- One of two equal fingers that take a mud-filled core tube by its neck, from the side, and carry it upright.
- Datum: the gripper's centre line, and the jaws' front face.
- Jaw face: 21 to 45 mm from the centre line, 20 wide, with two M4 threads, 7 deep, at 26.5 mm, 5 either side of the middle. Screws are M4 × 35.
- Each jaw moves 10 mm outward and 14 inward from there.
- Neck: 44 mm across and 46 long, with a wider collar above it. Its axis crosses the centre line 55 mm in front of the jaws, along the jaw's width.
- Grip force: up to 235 N. Load: 5 kg.
- Mud and salt water.
- 20 a year.

A round neck needs a vee, or it rolls out. Each finger has a shallow one with a rounded bottom, about 3.3 mm deep and 19 high, centred 55 mm out. Its faces touch the neck about 8.5 mm either side of the middle, when the jaw has moved in by 13.1 of its 14 mm. Before closing, the tips stand 66 mm apart, so the 44 mm neck passes easily. If mud makes it slip, the tube hangs by its collar.

The lower 30 mm are a full block on the jaw. Above it, a 12 mm blade stands behind the two screw heads, so a key reaches them from the front. Gripping tilts the finger outward about the jaw's outer edge. The screws lie 18.5 mm from that edge and take 235 × 55/18.5 = 700 N together. At its root the blade sees 235 × 25/480 = 12 MPa.

It is milled from 6061-T6, which is light on the wrist. A raised strip, 8 by 28 mm and 1 mm high, stands on either side of the tip.

The model, in FreeCAD:

```python
"""Gripper finger. z runs forward along the gripper's centre line from its mounting face; the jaws' front face is at z = 38."""

import math

import FreeCAD as App
import Part
from FreeCAD import Vector

CLEAR = {3: 3.4, 4: 4.5, 5: 5.5, 6: 6.6, 8: 9, 10: 11}


def outline(points, y):
    """A face at y through (x, z) or (x, z, corner radius)."""
    corners = [Vector(p[0], y, p[1]) for p in points]
    bends = []
    for i, p in enumerate(points):
        corner = corners[i]
        if len(p) == 2:
            bends.append([corner])
            continue
        r = p[2]
        u = (corners[i - 1] - corner).normalize()
        v = (corners[(i + 1) % len(corners)] - corner).normalize()
        half = u.getAngle(v) / 2
        start = corner + u * (r / math.tan(half))
        middle = corner + (u + v).normalize() * (r / math.sin(half) - r)
        end = corner + v * (r / math.tan(half))
        bends.append([start, middle, end])
    edges = []
    for i, bend in enumerate(bends):
        edges.append(Part.LineSegment(bends[i - 1][-1], bend[0]).toShape())
        if len(bend) == 3:
            edges.append(Part.Arc(*bend).toShape())
    return Part.Face(Part.Wire(edges))


def drill(shape, points, z, d, depth):
    """Holes down from a level face at z."""
    holes = [Part.makeCylinder(d / 2, depth, Vector(x, y, z - depth)) for x, y in points]
    return shape.cut(holes)


JAW_X = (21, 45)
JAW_TOP = 38
FINGER_END = 104
FINGER_W = 20
FINGER_SCREWS = [(26.5, 5), (26.5, -5)]
VEE_Z = FINGER_END - 11
FINGER_PAD = (8, 28, 1)

a, b, tip = *JAW_X, 33
finger = outline([(a, JAW_TOP), (b, JAW_TOP), (b, FINGER_END, 4), (tip, FINGER_END), (tip, VEE_Z + 9.5), (tip + 4, VEE_Z, 8), (tip, VEE_Z - 9.5),
                  (tip, FINGER_END - 36, 3), (a, FINGER_END - 36)], -FINGER_W / 2).extrude(Vector(0, FINGER_W, 0))  # the vee takes the core tube's neck from the side
wide, long, high = FINGER_PAD
pad = outline([(b - wide, FINGER_END - long), (b, FINGER_END - long), (b, FINGER_END, 4), (b - wide, FINGER_END)],
              -FINGER_W / 2 - high).extrude(Vector(0, FINGER_W + 2 * high, 0))
finger = finger.fuse(pad).removeSplitter()
finger = drill(finger, FINGER_SCREWS, FINGER_END - 36, CLEAR[4], FINGER_END - 36 - JAW_TOP)

result = finger
Part.show(result)
```
